The base carries a benchtop chiller of 26 kg on four feet and ties its lower parts together in warm, dry air; 1,500 are needed a year. Measured in mm from the housing's front right corner at bench level (x left, y back, z up), its underside lies at z 6, with M4 feet at x 35/220, y 44/340, and a 7.2 kg compressor on M6 studs at x 85/155, y 179/349. M4 screws from below hold four posts (x 38/210, y 125/360), condenser plates (x 32.8/207.2, y 64/98), a baffle (x 45/170, y 20) and the side panels' flanges (x 15/236, y 55/200/345), while the rear panel's inner face at y 384 takes one at x 127.5, z 24, and the front panel's return, inner face at x 213.8, one at y 20, z 19.

Nearly everything meets this part on one plane, so it is a flat plate with a few turned-up edges, laser cut and bent from 1.9 mm galvanised steel.

The compressor's 71 N halfway between feet 185 mm apart gives 71 × 185 / 4 = 3,280 N·mm. Over the 170 mm between its studs, the section modulus is 170 × 1.9² / 6 = 102 mm³, so the stress is 32 MPa. The posts stand within 10 mm of the foot lines in x, so their load hardly bends the plate from side to side. From front to back it does, as the front pair stands 81 mm behind the front feet, in a span of 296 mm. Half of the other 18.8 kg on that pair, 92 N, gives 92 × 81 × 215 / 296 = 5,410 N·mm, and the compressor's front studs add 35.5 × 81 × 161 / 296 = 1,560 N·mm there. Over the plate's width of 237 mm, the section modulus is 237 × 1.9² / 6 = 143 mm³, so the stress is 49 MPa, still low for steel.

The rear edge turns up 26 mm to reach the panel screw at z 24, and a small tab at the left front turns up 20 mm for the front panel's return. A 12 mm lip stiffens the front.

Screws for the parts that stand on the plate pass through 5 mm holes. Feet, rear panel and return screw into press-in nuts in 5.4 mm holes. The studs press into 6 mm holes.

CAD program (FreeCAD, mm):

```python
"""Base. The origin is the brief's, but x runs right, so the brief's x are negative here."""

import FreeCAD as App
import Part
from FreeCAD import Vector

DOWN, LEFT, BACK = Vector(0, 0, -1), Vector(-1, 0, 0), Vector(0, 1, 0)
SHEET, PLATE = 1.21, 1.9
WIDTH = 215
DEPTH = 384
MIDDLE = -WIDTH / 2
FOOT_H = 6
BOTTOM = FOOT_H + PLATE
SIDE_X = -255
RETURN = 27
M4_HOLE, NUT_HOLE = 5, 5.4
BASE_X, BASE_LIP_X = (-245, -8), (-208, -24)
POSTS = [(-210, 125), (-38, 125), (-38, 360), (-210, 360)]  # x, y
FEET_X, FEET_Y = (-220, -35), (44, 340)
CORE_X, CORE_W = -120, 150
COMPRESSOR_AT = (-120, 264)
MOUNT_PITCH = (70, 170)


def seats(way, points):
    return [(Vector(*point), way) for point in points]


SIDE_SCREW_Y, REAR_SCREW_Z, REAR = (55, 200, 345), (24, 258, 492), DEPTH + SHEET
END_X = [CORE_X + side * (CORE_W / 2 + SHEET) for side in (-1, 1)]
FIXINGS = {
    "feet": seats(DOWN, [(x, y, 3) for x in FEET_X for y in FEET_Y]),
    "left end": seats(DOWN, [(END_X[0] - 11, y, FOOT_H) for y in (64, 98)]),
    "right end": seats(DOWN, [(END_X[1] + 11, y, FOOT_H) for y in (64, 98)]),
    "post": seats(DOWN, [(x, y, FOOT_H) for x, y in POSTS]),
    "cabinet": seats(DOWN, [(-15, y, FOOT_H) for y in SIDE_SCREW_Y]),
    "return": seats(LEFT, [(-WIDTH, 20, 19)]),
    "side": seats(DOWN, [(SIDE_X + 19, y, FOOT_H) for y in SIDE_SCREW_Y]),
    "baffle foot": seats(DOWN, [(x, 20, FOOT_H) for x in (-170, -45)]),
    "rear low": seats(BACK, [(SIDE_X / 2, REAR, REAR_SCREW_Z[0])]),
}
MOUNTS = seats(DOWN, [(COMPRESSOR_AT[0] + i * MOUNT_PITCH[0] / 2, COMPRESSOR_AT[1] + j * MOUNT_PITCH[1] / 2, BOTTOM)
                      for i in (-1, 1) for j in (-1, 1)])


def fixings(*names):
    return [seat for name in names for seat in FIXINGS[name]]


def block(xs, ys, zs):
    return Part.makeBox(xs[1] - xs[0], ys[1] - ys[0], zs[1] - zs[0], Vector(xs[0], ys[0], zs[0]))


def pierce(shape, d, places):
    return shape.cut([Part.makeCylinder(d / 2, 12, point - way * 6, way) for point, way in places])


def folded(outline, along, t=SHEET):
    """Sheet bent along its outer corners, which run anticlockwise about along, its reach across the outline."""
    outer, radius = [Vector(*corner) for corner in outline], 2 * t
    inward = [along.cross(b - a).normalize() * t for a, b in zip(outer, outer[1:])]
    inner = [corner + before + after for corner, before, after in zip(outer, [Vector()] + inward, inward + [Vector()])]
    sheet = Part.Face(Part.makePolygon(outer + inner[::-1] + outer[:1])).extrude(along)
    for corners, r in ((outer, radius), (inner, radius - t)):
        middles = [corner + along * 0.5 for corner in corners[1:-1]]
        bends = [e for e in sheet.Edges if any((e.CenterOfMass - m).Length < 1e-4 for m in middles)]
        sheet = sheet.makeFillet(r, bends)
    return sheet


part = block(BASE_X, (RETURN + 3, DEPTH - 8), (FOOT_H, BOTTOM))
part = part.fuse([
    block((MIDDLE, BASE_X[1]), (10, DEPTH / 2), (FOOT_H, BOTTOM)),
    folded([(SHEET - WIDTH, RETURN, 26), (SHEET - WIDTH, RETURN, FOOT_H), (MIDDLE, RETURN, FOOT_H)],
           Vector(0, 13 - RETURN, 0), PLATE),
    folded([(BASE_LIP_X[0], y, z) for y, z in ((4, 18), (4, FOOT_H), (DEPTH, FOOT_H), (DEPTH, 32))],
           Vector(BASE_LIP_X[1] - BASE_LIP_X[0], 0, 0), PLATE),
]).removeSplitter()
part = pierce(part, M4_HOLE, fixings("left end", "right end", "post", "cabinet", "side", "baffle foot"))
part = pierce(part, NUT_HOLE, fixings("feet", "rear low", "return"))
part = pierce(part, 6, MOUNTS)

result = part
Part.show(result)
```
